An operator disconnects the cutter of a packing machine with a hand lever on the cabinet's right side. The hub joins the lever's rod to its shaft, permanently and at a right angle.

From the outer end of the shaft: the shaft is 12 mm in diameter and ends flush with the hub, its edge chamfered by 0.5 mm. The rod, also 12 mm in diameter, has its axis 11 mm in from that end, and its square-cut foot stands 9 mm from the shaft's axis. A plastic bearing bush, 24 mm outside, begins 22.1 mm in; the hub must turn freely beside it.

The clutch needs 40 N at a 100 mm arm, so the hub passes 4 N m. Hands touch it all day and it is wiped with damp cloths. We build 300 machines a year.

The hub must hold two 12 mm bars at a right angle, carry 4 N m and be pleasant to touch. It is a ring of 304, turned from bar, 24 mm in diameter to match the bush beside it. At 22 mm long it leaves 0.1 mm to the bush.

The bore is 12.1 mm, so the shaft slips in and is welded at the end. For the rod, a flat is milled 9 mm from the axis. It is 2 × √(12² − 9²) = 15.9 mm wide, which leaves almost 2 mm on each side of the rod's foot for the weld. Under the flat the wall is still 2.95 mm.

The weakest point is the weld round the shaft's end, which alone carries the 4 N m from hub to shaft. Polished flush, it may be no deeper than the shaft's 0.5 mm chamfer: 4000 / (2π × 6² × 0.5) = 35 MPa in shear, where 304 yields at about 120. The rod at its foot has 24 MPa in bending. Both ends of the hub are chamfered by 0.5 mm, but the flat is milled through these chamfers and alone would leave a sharp edge, 14 mm long, at each end, on a hub that hands touch all day. So these two edges are chamfered by 0.5 mm as well, before the hub is welded. That leaves 2.45 mm of the end face between bore and chamfer, enough beside the shaft's weld. The hub is polished after welding.

The model, in build123d:

```python
"""Lever hub. The shaft's axis is z, with its outer end at z = 345; the rod stands on the +x side."""

from math import radians, sin, tan
from build123d import *

SLIP_FIT = 0.02  # a ground seat under the bore of its hub or bearing
CUT = Mode.SUBTRACT
X, Y, Z = Vector(1, 0, 0), Vector(0, 1, 0), Vector(0, 0, 1)


def outline(corners):
    """A face through corners (u, v) or (u, v, radius)."""
    spots, runs = [Vector(c[0], c[1]) for c in corners], []
    for k, corner in enumerate(corners):
        here = spots[k]
        if len(corner) < 3 or not corner[2]:
            runs.append([here])
            continue
        back, on = (spots[k - 1] - here).normalized(), (spots[(k + 1) % len(spots)] - here).normalized()
        half, r = radians(back.get_angle(on)) / 2, corner[2]
        runs.append([here + back * (r / tan(half)), here + (back + on).normalized() * (r / sin(half) - r), here + on * (r / tan(half))])
    return linked(runs)


def linked(runs):
    """A face through single points and three-point arcs, with straight lines between them."""
    edges = []
    for run, following in zip(runs, runs[1:] + runs[:1]):
        if len(run) == 3:
            edges.append(Edge.make_three_point_arc(*run))
        if (Vector(run[-1]) - Vector(following[0])).length > 1e-5:
            edges.append(Edge.make_line(run[-1], following[0]))
    return Face(Wire(edges))


def prism(axis, section, a, b, mode=Mode.ADD):
    """Extrudes a section from a to b along an axis; it is drawn in (y, z) for "x", (x, z) for "y" and (x, y) for "z"."""
    plane, direction = {"x": (Plane.YZ.offset(a), X), "y": (Plane.XZ.offset(-a), Y), "z": (Plane.XY.offset(a), Z)}[axis]
    extrude(plane * (outline(section) if isinstance(section, list) else section), amount=b - a, dir=direction, mode=mode)


def spun(profile, mode=Mode.ADD):
    """Revolves a closed profile (r, z) about z."""
    revolve(Plane.XZ * outline(profile), Axis.Z, mode=mode)


def turned(start, *steps, bore=0, edge=0.5, mode=Mode.ADD):
    """A stepped round along z from start: each step is (diameter, where it ends); both ends are chamfered."""
    profile, z = [], start
    for d, end in steps:
        profile += [(d / 2, z), (d / 2, end)]
        z = end
    if edge:
        (r0, z0), (r1, z1) = profile[0], profile[-1]
        profile = [(r0 - edge, z0), (r0, z0 + edge), *profile[1:-1], (r1, z1 - edge), (r1 - edge, z1)]
    spun([(bore / 2, start), *profile, (bore / 2, z)], mode)


LEVER_X = 334
LEVER_D = 12
LEVER_HUB_L = 22
LEVER_FLAT = 9
LEVER_EDGE = 0.5  # chamfer of both ends, round the hub and along the flat
LEVER_END = LEVER_X + LEVER_HUB_L / 2
LEVER_BORES = {"fork": LEVER_D + SLIP_FIT, "hub": LEVER_D + 0.1, "bush": LEVER_D + 0.2}

with BuildPart() as hub:
    start, low = LEVER_END - LEVER_HUB_L, LEVER_FLAT - LEVER_EDGE
    turned(start, (24, LEVER_END), bore=LEVER_BORES["hub"], edge=LEVER_EDGE)
    # the flat, with a chamfer at each end
    prism("y", [(low, start), (LEVER_FLAT, start + LEVER_EDGE), (LEVER_FLAT, LEVER_END - LEVER_EDGE), (low, LEVER_END), (13, LEVER_END), (13, start)], -12, 12, CUT)

result = hub.part
```
